- Carries an optical sensor that watches for drops ahead of a patrol robot.
- Hangs under a level bumper shelf, 3 mm thick, whose underside is 197 mm above the ground. Two M4 screws come down through the shelf, 28 mm apart across the holder.
- Sensor: M18 × 1, threaded for 22 mm behind a 24 mm collar; 18 g; its lead leaves at the back.
- The collar's seat is centred between the screws, 18 mm ahead of their line and 62 mm below the shelf. The beam points forward and dips 18°.
- One design serves left and right: the shelf's holes set the sideways angle.
- Nothing may hang lower than 90 mm above the ground.
- Rain, grit, −20 to +50 °C.
- 120 a year.

What matters is the 18° dip: from 135 mm above the ground the beam lands 135/tan 18° = 415 mm ahead, and an error in the angle moves that point. So the sensor's seat and thread are machined together, square to each other, on an angle plate.

I mill the holder from solid acetal. The load is tiny, and acetal cuts cleanly, does not rust and needs no coat. The body is a plain profile 50 mm wide, so its whole outline is cut from one side. Its front face is 34 mm high, which leaves 8 mm above and below the M18 thread.

The thread is 24 mm deep for the sensor's 22. A 10 mm hole runs on through the back for the lead. On top, two 5 mm holes, 10 mm deep, take heat-set M4 inserts, because screws that are taken out in service would wear a plastic thread. The lowest corner is 78 mm under the shelf, about 119 mm above the ground.

The model, in CadQuery:

```python
"""Ground sensor holder. z = 0 is the shelf's underside, -y points forward, and the origin lies 4 mm behind the screws' line."""

import cadquery as cq

PITCH = {3: 0.5, 4: 0.7, 5: 0.8, 6: 1, 8: 1.25, 12: 1.5, 16: 1.5, 18: 1, 22: 1, 25: 1.5}
GROUND_W = 50
GROUND_D = 18
GROUND_DIP = 18

GROUND_SCREWS = [(-14, -4), (14, -4)]
GROUND_EYE = cq.Plane(cq.Location((0, -22, -62), (90 + GROUND_DIP, 0, 0)))


def eye(y, z):
    return GROUND_EYE.toWorldCoords((0, y, z)).toTuple()[1:]


def drill(plane, points, d, depth):
    return cq.Workplane(plane).pushPoints(points).circle(d / 2).extrude(-depth)


# corners (y, z) and their radii
corners = [
    ((-16, 0), 0),
    ((8, 0), 0),
    ((8, -34), 8),
    (eye(-17, -34), 3),
    (eye(-17, 0), 2),
    (eye(17, 0), 2),
    ((-16, -24), 8),
]

holder = (
    cq.Workplane("YZ")
    .polyline([point for point, _ in corners])
    .close()
    .extrude(GROUND_W / 2, both=True)
)
for (y, z), radius in corners:
    if radius:
        holder = holder.edges(cq.selectors.NearestToPointSelector((0, y, z))).fillet(radius)

pitch = PITCH[GROUND_D]
holder = (
    holder
    .cut(drill(GROUND_EYE, [(0, 0)], GROUND_D, 24))
    .cut(drill(GROUND_EYE, [(0, 0)], GROUND_D - pitch, 24 + 3 * pitch))
    .cut(drill(GROUND_EYE, [(0, 0)], 10, 40))
    .cut(drill("XY", GROUND_SCREWS, 5, 10))  # for heat-set inserts
)

result = holder
```
